Wooden helicopter blades need ballast close to the leading edge, or they flutter. Four pieces lie in a row in each blade; this is one of them.

- Mass: at least 90 g each.
- They sit 185 mm apart, and at least 15 mm of wood must remain between their pockets.
- The middle line runs 12.7 mm behind the leading edge. The blade is thin there: 6.7 mm behind the edge it measures only 8.8 mm, and at least 2 mm of wood must stay above the piece.
- Two M3 × 8 countersunk screws come down through the blade, 55 mm either side of the middle. Their tips end 4.8 mm below the piece's upper face.
- The outermost turns at 1,288 mm radius and 950 rpm. The wood at the pocket's end must be able to hold it without glue.
- 320 a year.

90 g in so thin a nose calls for a dense metal. Brass is dense, takes small threads well and does not rust in damp wood. I laser-cut it from 6 mm C260 sheet and tap the two M3 holes.

The bar is 165 × 12 × 6 mm and weighs 11.6 cm³ × 8.5 = 99 g. Its length leaves about 20 mm of wood to the next pocket. With 6 mm of thickness, 2.6 mm of wood stays above its front edge, and the screws engage 4.8 mm.

The outermost one pulls 0.099 × 1.288 × 99.5² = 1.26 kN. The end of the pocket takes that on 12 × 6 = 72 mm², or 17.5 MPa along the grain, which spruce bears even if glue and screws do nothing. The ends are full half-rounds, so a router cutter can leave a matching pocket without any corner to square out.

The model, in CadQuery:

```python
"""Nose weight."""

import cadquery as cq

WEIGHT_L = 165
WEIGHT_W = 12
WEIGHT_T = 6
WEIGHT_SCREWS = (-55, 55)

# Four of them bring the section's balance to 27 % of the chord, against flutter. Each is bonded and screwed into a pocket of its own, whose end takes its pull
result = (
    cq.Workplane("XY")
    .slot2D(WEIGHT_L, WEIGHT_W)
    .extrude(WEIGHT_T)
    .faces(">Z")
    .workplane(origin=(0, 0, WEIGHT_T))
    .pushPoints([(x, 0) for x in WEIGHT_SCREWS])
    .hole(3)
)
```
